This plate opens 92 fork contacts at once. Datum: the board under the pin field's middle, x rearward, mm.
- Forks, pitch 2.54: centred rows of 13 at y ±16.51, 12 at ±13.97; columns of 11 at x ±15.24, 10 at ±13.97. Each is 0.4 thick in y and spans x −1.1 to 1.1 about its pin. Push its rear leg at z 7.9, to x 0.67 when open, with 3 N; plate, shaft and fork seats give 0.1, so the unloaded edge stands at 0.77. With the edge 0.51 forward of that, the leg must be free. The plate goes on from above, between jaws that spread.
- Cam: shaft at x 24.9, z 6; 6 mm cam, 30 long, its centre at x 25.83 when open; 4 mm journals beyond. It drives both ways, 275 N rearward. Cam face to the edge that pushes the middle fork at y 16.51: within 0.03.
- Pins end at z 8.0. Rails at z 5.9, cover at z 11.4 with rails down to z 8.1 at y ±18.5, all rails from x −18 to 18, side guides at y ±20.35, a screw boss 5 wide at x 32.1, y 0.
- A 19 mm block passes the middle. The base has a window there, 22 in x by 23 in y; in assembly a plug through it guides the plate on.
- 150 °C; 2,000 a year.

Pins end at z 8.0 and the rails lie at 5.9, so the plate is 2 mm thick and leaves 0.1 mm under the longest pin. It is moulded in PPS-GF40, which bears 150 °C and fills thin sections.

Across each opening stands a web, 0.5 mm thick at the top and 0.3 at the bottom. The thin edge enters between the jaws in assembly, and the top edge then pushes the leg. The openings are 0.6 mm wide, with a flared mouth below for the fork's tips.

The rear edge rises into a yoke that arches over the shaft, with cheeks 2 mm thick before and behind the cam, so it is driven both ways.  It is open downward, to draw from the mould, and its rear cheek is cut out round the screw boss.

Moulding alone would not hold 0.03 mm to the middle web. The cam slot is therefore moulded tight and milled to 6.2 mm.

The model, in CadQuery:

```python
"""Slider. Its underside is z 0, 5.9 above the board; it is drawn 0.13 forward of its open place."""

from math import cos, radians, sin, tan
import cadquery as cq

PITCH = 2.54
RING = 12  # pins along a side of the inner ring
DRAFT = 0.5
PLAY = 0.2  # running play at moulded faces
STOCK = 0.2  # moulded onto the cam slot, which is milled to its place from the middle web
WIDTH = 50.8
BASE_H = 11.4
CORNER_R = 0.4
BODY_X = 3.4
FOOT_H = 0.8
FLOOR, INNER_WINDOW = 1.5, (22, 23)
MOUTH_W, MOUTH_DEPTH, MOUTH_ANGLE = 0.85, 0.4, 30  # lead-ins for the contacts in base and slider
BOSS = 5
BOSS_R = 1
HOLE_X = 28.7
SHAFT_X, SHAFT_Z = 24.9, 6
FLOOR_Z = FOOT_H + FLOOR
KNEE_X, KNEE_H = 0.3, 5.6
POST_TIP = -0.6
ARM_TIP = 0.15
KNEE_PUSH = 0.47  # of which the yoke, the shaft and the seats give 0.1
SLIDER_T = 2
SLIDER_Z = FLOOR_Z + KNEE_H - SLIDER_T
SLIDER_FRONT, SLIDER_W = -19, 40.5
OPENING_FROM, OPENING_L, OPENING_W, WEB, WEB_TAPER = -1.8, 3.15, 0.6, 0.5, 3
CAM_SLOT, END_ROOM, JOURNAL_SLOT, CHEEK, YOKE_DOWN, YOKE_R = 6.25, 0.6, 5.6, 2, 2.5, 3
YOKE_UP = BASE_H - PLAY - SLIDER_Z
LEVER_ANGLE, OPEN_ANGLE = 53, 98
CAM_D, CAM_L, CAM_ROOM, THROW, PAST_PEAK = 6, 30, 0.3, 0.95, 12
JOURNAL_D = 4
CAM_LEAD = PAST_PEAK - OPEN_ANGLE  # from the levers to the throw
CAM_X, CAM_OPEN_X = (SHAFT_X + THROW * cos(radians(angle + CAM_LEAD))
                     for angle in (LEVER_ANGLE, OPEN_ANGLE))
YOKE_X = CAM_X - PLAY / 2
WEB_X = KNEE_X + KNEE_PUSH + CAM_X - CAM_OPEN_X - WEB / 2
CAM_RISE = THROW * sin(radians(PAST_PEAK))
CHEEK_L, CHEEK_TOP = CAM_L + 2 * END_ROOM, SHAFT_Z - SLIDER_Z + CAM_RISE + CAM_ROOM


def grid(step_x, step_y, count_x, count_y, x=0):
    return [(x + step_x * (i - (count_x - 1) / 2), step_y * (j - (count_y - 1) / 2))
            for j in range(count_y) for i in range(count_x)]


PIN_ROWS = grid(PITCH, (RING + 1) * PITCH, RING + 1, 2) + grid(PITCH, (RING - 1) * PITCH, RING, 2)
PIN_COLUMNS = grid(RING * PITCH, PITCH, 2, RING - 1) + grid((RING - 1) * PITCH, PITCH, 2, RING - 2)
PINS = PIN_ROWS + PIN_COLUMNS
END_SCREWS = grid(2 * HOLE_X, 0, 2, 1, BODY_X)


def arch(width, length, reach, stock=0):
    return (
        cq.Workplane("XY", origin=(YOKE_X - CAM_SLOT / 2 + width / 2, 0, -YOKE_DOWN))
        .rect(width - 2 * stock, length)
        .extrude(YOKE_DOWN + SHAFT_Z - SLIDER_Z + reach + CAM_ROOM - stock, taper=DRAFT)
        .faces(">Z").edges("|Y").fillet(reach - PLAY - stock)
    )


def cam_channel():
    # High over the cam; low over the journals, where the yoke gets its stiffness
    ends = arch(JOURNAL_SLOT, WIDTH, JOURNAL_D / 2).cut(arch(JOURNAL_SLOT, CHEEK_L, JOURNAL_D / 2))
    return arch(CAM_SLOT, CHEEK_L, CAM_D / 2 + CAM_RISE, STOCK).union(ends)


def cam_slot():
    # finished with a ball mill of the cam's size
    return (
        cq.Workplane("XY", origin=(YOKE_X, 0, CHEEK_TOP - YOKE_UP / 2))
        .box(PLAY + CAM_D, CHEEK_L + CAM_D, YOKE_UP + CAM_D)
        .edges().fillet(CAM_D / 2)
    )


def fork_opening():
    # with a lead-in for the fork's tips
    mouth_top = MOUTH_W / 2 - MOUTH_DEPTH * tan(radians(MOUTH_ANGLE))
    mouth = (
        cq.Workplane("YZ", origin=(OPENING_FROM, 0, 0))
        .polyline([(-MOUTH_W / 2, 0), (MOUTH_W / 2, 0), (mouth_top, MOUTH_DEPTH), (-mouth_top, MOUTH_DEPTH)])
        .close()
        .extrude(OPENING_L)
    )
    return (
        cq.Workplane("XY", origin=(OPENING_FROM + OPENING_L / 2, 0, 0))
        .rect(OPENING_L, OPENING_W)
        .extrude(SLIDER_T, taper=DRAFT)
        .union(mouth)
    )


def fork_web():
    # a wedge: it enters between the jaws, and spreads the arm by its upper edge
    bottom = WEB / 2 - SLIDER_T * tan(radians(WEB_TAPER))
    return (
        cq.Workplane("XZ")
        .polyline([(-bottom, 0), (bottom, 0), (WEB / 2, SLIDER_T), (-WEB / 2, SLIDER_T)])
        .close()
        .extrude(MOUTH_W / 2, both=True)
    )


def rounded_plate(x, length, width):
    outline = cq.Sketch().rect(length, width).vertices().fillet(CORNER_R)
    return cq.Workplane("XY", origin=(x, 0, 0)).placeSketch(outline).extrude(SLIDER_T, taper=DRAFT)


def yoke_block(height):
    return (
        cq.Workplane("XY", origin=(YOKE_X, 0, 0))
        .rect(CAM_SLOT + 2 * CHEEK, SLIDER_W)
        .extrude(height, taper=DRAFT)
    )


def at_pins(part):
    shape = part.val()
    return (
        cq.Workplane("XY", origin=(WEB_X, 0, 0))
        .pushPoints(PINS)
        .eachpoint(lambda loc: shape.moved(loc), True)
    )


def slider_moulding():
    # clears the boss of the rear screw
    boss_room = (
        cq.Workplane("XY", origin=(*END_SCREWS[1], -YOKE_DOWN))
        .rect(2 * BOSS, BOSS + 2 * END_ROOM)
        .extrude(YOKE_UP + YOKE_DOWN)
        .edges("|Z").fillet(BOSS_R)
    )
    # a plug through this window and the base's pilots the webs between the tips
    window = rounded_plate(WEB_X - (POST_TIP + ARM_TIP) / 2, *INNER_WINDOW)
    return (
        rounded_plate((SLIDER_FRONT + YOKE_X) / 2, YOKE_X - SLIDER_FRONT, SLIDER_W)
        # the cam drives the yoke both ways
        .union(yoke_block(YOKE_UP))
        .union(yoke_block(YOKE_DOWN).mirror("XY"))
        .faces(">Z").edges("|Y").fillet(YOKE_R)
        .cut(cam_channel())
        .cut(boss_room)
        .cut(window)
        .cut(at_pins(fork_opening()))
        .union(at_pins(fork_web()))
    )


result = slider_moulding().cut(cam_slot())
```
